At the rear tip of a drive tray's steel rail, three sprung contacts of the server press on a thin circuit, 0.3 N each, from outside. The rail has a slot there, so nothing supports the circuit. Design what backs it; 200,000 a year.

Measure from the rail's end, and from the slot's centreline. The rail is 1.2 mm thick and reaches 9.35 mm to each side. The slot is 8 mm wide, open at the end and 10 mm long. The circuit is taped inside the rail, 0.25 mm with its tape, and its pads lie 3 to 8 mm from the end. The contacts run in through the slot's open end at each of 500 insertions and must touch nothing but the circuit, which reaches to the rail's end.

Both edges of the rail have a notch 2 mm deep, from 7.5 to 9.5 mm from the end, for fastening. There is 0.3 mm free outside the rail, and 0.3 mm between the circuit and the nearest the drive comes.

With 0.3 mm free on either face, only thin metal will do: stainless 301, 0.15 mm thick, blanked and then formed on a multi-slide.

The clip is a hairpin round the rail's tip. Its legs stand 1.45 mm apart, which is rail, tape and circuit together, and it takes half of the room on each side. The inner leg, 10 mm long and 18 mm high, lies behind the pads.

The contacts need a clear way in, so the middle 8 mm of the bend and of the outer leg is cut away. Two straps, each 5 mm high, are left to pass round the tip beside the slot. The backing starts 1.5 mm in from the rail's end, still ahead of the pads.

At the end of each strap a lip, 1.4 mm wide, turns inward and snaps into the rail's notch. It reaches about 0.75 mm into the 1.2 mm sheet, so it stays clear of the circuit. No screw or glue is needed. How far the backing gives under 0.9 N is to be tested.

CAD program (CadQuery, mm):

```python
"""Tip clip. It backs the flex's contacts. Two straps pass round the rail's tip beside the slot, and their lips snap into notches"""

import cadquery as cq

SHEET = 1.2
FLEX_T = 0.15
BOND = 0.1
SLOT_H = 8
CLIP_T, CLIP_H, CLIP_LIP_W, CLIP_SETBACK = 0.15, 18, 1.4, 1.5
CLIP_R = (SHEET + BOND + FLEX_T) / 2
CLIP = [(10, 180, CLIP_R), (7.6, 90, 4 * CLIP_T), (0.15, 0, 0)]

back = CLIP[0][0]
front, _, lip_r = CLIP[1]
outer = CLIP_R + CLIP_T
lip_x = CLIP_R - lip_r
lip_end = lip_x - CLIP[2][0]

# The section of the bent strip
clip = (
    cq.Workplane("XY")
    .moveTo(-outer, back)
    .lineTo(-outer, 0)
    .tangentArcPoint((outer, 0), relative=False)
    .lineTo(outer, front)
    .tangentArcPoint((lip_x, front + lip_r + CLIP_T), relative=False)
    .lineTo(lip_end, front + lip_r + CLIP_T)
    .lineTo(lip_end, front + lip_r)
    .lineTo(lip_x, front + lip_r)
    .tangentArcPoint((CLIP_R, front), relative=False)
    .lineTo(CLIP_R, 0)
    .tangentArcPoint((-CLIP_R, 0), relative=False)
    .lineTo(-CLIP_R, back)
    .close()
    .extrude(CLIP_H / 2, both=True)
)

# The slot, round the tip and up the front
clip = clip.cut(
    cq.Workplane("XY", origin=(0, CLIP_SETBACK - 4, 0))
    .box(4, 4, SLOT_H, centered=(True, False, True))
)
clip = clip.cut(
    cq.Workplane("XY", origin=(-CLIP_R / 2, 0, 0))
    .box(2, back, SLOT_H, centered=(False, False, True))
)

# The gap between the lips
clip = clip.cut(
    cq.Workplane("XY", origin=(-CLIP_R / 2, front - 0.5, 0))
    .box(2, 3, CLIP_H - 2 * CLIP_LIP_W, centered=(False, False, True))
)

result = clip
```
